A magnet-driven pump for oil at -80 °C hangs on a thin tube from its warm motor. You are to design the ring between tube and pump head.

Take z = 0 at the face toward the pump head, with z running to the motor.

- Tube: 101.6 mm outside, 97.6 mm bore, ends at z = 10. It is stainless steel and becomes one piece with your ring.
- Back plate of the pump head: 126 mm across, lies on z = 0.
- Can: 58 mm body passing through to the motor side, with a flange 75.9 mm across and 4 mm thick that must lie flush with z = 0 and run true to the tube.
- Eight M4 screws on a 115 mm circle clamp the head; they reach 10 mm past z = 0.
- A magnet cup turns beyond z = 21.

The pump makes 1.5 bar on a sealed circle of 106.4 mm. Frost and meltwater are normal. 150 a year.

The ring is a bridge between a cold head and a warm motor, so I choose 304. It conducts poorly, stays tough at -80 °C and welds to the tube.

It is 126 mm across, like the back plate, and 10 mm thick. A 2 mm spigot of 97.2 mm enters the tube and centres it for welding. On the other face a recess, 76 mm across and 4 mm deep, locates the can's flange and leaves it flush, so the back plate closes on both. The 60 mm bore clears the can's body by 1 mm all round. Behind the recess 8 mm of metal remains.

Pressure pulls with 0.15 x 8,890 = 1,330 N, or 167 N a screw, and ten millimetres of M4 thread carry that easily. The threads lie 4.7 mm outside the tube, which leaves room for the weld.

The blank is cut from plate and turned on both sides, with 0.5 mm left on the recess and the face toward the pump head. The weld pulls the ring, and the spigot has 0.2 mm of play all round, so these two are finished after welding, running true to the tube. The M4 holes are tapped after welding, so heat cannot shift them.

The part in build123d (millimetres):

```python
"""Pump flange. Centres the can, and clamps its flange against the back plate.

Here z runs from the motor toward the pump head, against the brief's; the brief's z = 0 lies at z = 113.
"""

import math
from build123d import *

UP = (0, 0, 1)
CUT = Mode.SUBTRACT
LANTERN_D, LANTERN_WALL, LANTERN_U = 101.6, 2, (8, 103)
LANTERN_SEAT = LANTERN_D / 2 - LANTERN_WALL - 0.2
CAN_FLANGE = (76, 4)
CASING_D = 126
CASING_PCD = 115
BACK_U = 113


def circle_of(pcd, count, start=45):
    return [(pcd / 2 * math.cos(a), pcd / 2 * math.sin(a)) for a in (math.radians(start + 360 * k / count) for k in range(count))]


def rods(starts, way, d, length, mode=Mode.ADD):
    add([Solid.make_cylinder(d / 2, length, Plane(Vector(start), z_dir=way)) for start in starts], mode=mode)


def drill(starts, way, d, depth):
    rods(starts, way, d, depth, CUT)


def turned(*profile, mode=Mode.ADD):
    """Revolves (radius, z) corners about z."""
    revolve(Face(Wire.make_polygon([(r, 0, z) for r, z in profile])), Axis.Z, mode=mode)


CASING_SCREWS = circle_of(CASING_PCD, 8, 0)

with BuildPart() as flange:
    seat, floor, r, u = CAN_FLANGE[0] / 2, BACK_U - CAN_FLANGE[1], CASING_D / 2, LANTERN_U[1]
    turned((30, u - 2), (LANTERN_SEAT - 0.5, u - 2), (LANTERN_SEAT, u - 1.5), (LANTERN_SEAT, u), (r - 0.5, u), (r, u + 0.5), (r, BACK_U - 0.5), (r - 0.5, BACK_U),
           (seat + 0.5, BACK_U), (seat, BACK_U - 0.5), (seat, floor), (30, floor))
    drill([(x, y, u) for x, y in CASING_SCREWS], UP, 4, BACK_U - u)  # M4

result = flange.part
```
